Two of these hold the front of a 27 g camera gimbal under a drone and keep propeller vibration out of the picture. That makes 600,000 a year. Each shares the weight with three others, about 0.07 N, and sees hand pushes of a few newtons.

Count along its own axis from the middle of the gimbal's eye. The eye is a plastic plate 0.9 mm thick, square to that axis, with a 2 mm hole that runs 30° aslant to it. On the other side, the airframe has a ledge with its far face at 3.2 mm; it is 0.7 mm thick, with an open slot 3 mm wide, and above it a square pocket for a head 3.5 mm across and 0.6 thick. The damper slides into that slot sideways and must not turn. It has to go into the eye by hand, without tools or glue, and come out again for repair.

A static load of 0.07 N needs a very soft spring, so the damper is silicone of 40 Shore A with a hollow ball, about 3.5 mm across and with a wall of roughly half a millimetre. The wall flexes in every direction.

Below the ball, a 2.2 mm neck fills the 2 mm eye with about 0.1 mm of squeeze a side, and about 0.2 mm at the two edges where the slanting hole leans in, so it doesn't rattle. The lower head is 3.2 mm across. With a tip as wide as the neck, 0.2 mm more than the hole, it wouldn't enter, and a push would only crush the hollow ball. So it tapers into a tail 1.6 mm thick and 5 mm long; the slanting hole leaves 1.8 mm straight through. Threaded through the eye, the tail stands out 4 mm below it, for two fingertips to pull. Squeezing the head from 3.2 to 2 mm takes about 1.2 N mm a cubic millimetre, which over the hole's 3.1 mm² is a pull of 4 N. With as much again for friction, 8 N puts 4 MPa on the tail's 2 mm², and such silicone tears at 7 or more. The tail stays on, over 1 mm clear of the gimbal's other parts.

The upper end is square: a neck just under 3 mm at the ledge, then a head of 3.5 × 3.5 × 0.6 mm. The flats keep it from turning in the slot.

It is compression moulded. The hollow opens through the upper head by a 1.3 mm bore, and the soft ball stretches off the core.

The part in CadQuery (millimetres):

```python
"""Front damper."""

import cadquery as cq

EYE_T = 0.9
DAMPER_HEAD_D, DAMPER_BALL_D, FRONT_DAMPER_H, REAR_DAMPER_H = 3.2, 3.5, 3.8, 5.8
NECK_D, DAMPER_BORE, BALL_TOP = 2.2, 1.3, 2.5  # the lower neck is squeezed in its eye and the ball is hollow; REAR_DAMPER_H, from a taller sister part, only carries the bore's cut out past the head
TAIL_D, TAIL_L = 1.6, 5  # threaded through the eye, it pulls the lower head after it


def outline(*corners):
    """A polygon through corners (u, v) or (u, v, fillet radius)."""
    points = [corner[:2] for corner in corners]
    shape = cq.Sketch().polygon(points + points[:1])
    for u, v, radius in (corner for corner in corners if len(corner) == 3):
        shape = shape.reset().vertices(cq.selectors.NearestToPointSelector((u, v, 0))).fillet(radius)
    return shape.reset()


def level(z):
    """Workplane (x, y) that faces up."""
    return cq.Workplane("XY", origin=(0, 0, z))


def turned(*corners):
    """A solid of revolution about z through corners (radius, z)."""
    return cq.Workplane("XZ").placeSketch(outline(*corners)).revolve(360, (0, 0, 0), (0, 1, 0))


def damper_foot():
    """Corners of the tail, the lower head, the neck for the eye and the ball, from the axis upward."""
    neck, head, ball, eye = NECK_D / 2, DAMPER_HEAD_D / 2, DAMPER_BALL_D / 2, EYE_T / 2
    tail, end = TAIL_D / 2, -1.8 - TAIL_L
    return (0, end), (tail, end), (tail, -1.8), (head, -1, 0.3), (head, -eye), (neck, -eye), (neck, eye), (head - 0.2, eye), (ball + 0.15, 1.4, 1.2), (neck + 0.3, BALL_TOP)


def damper_hollow():
    """The room inside the ball, open through the upper head."""
    bore, floor = DAMPER_BORE / 2, EYE_T / 2 + 0.5
    return turned((0, floor), (DAMPER_BALL_D / 2 - 0.75, floor), (DAMPER_BALL_D / 2 - 0.5, 1.4, 0.6), (bore, 2.45), (bore, REAR_DAMPER_H), (0, REAR_DAMPER_H))


# square head that slides into the airframe's pocket
square = cq.Sketch().rect(2.8, 2.8).vertices().fillet(0.5).reset()
head = level(2.4).placeSketch(square).extrude(FRONT_DAMPER_H - 2.9, taper=-5)
top = level(FRONT_DAMPER_H).rect(DAMPER_BALL_D, DAMPER_BALL_D).extrude(-0.6).edges("|Z").fillet(0.6)

result = turned(*damper_foot(), (0, BALL_TOP)).union(head).union(top).cut(damper_hollow())
```
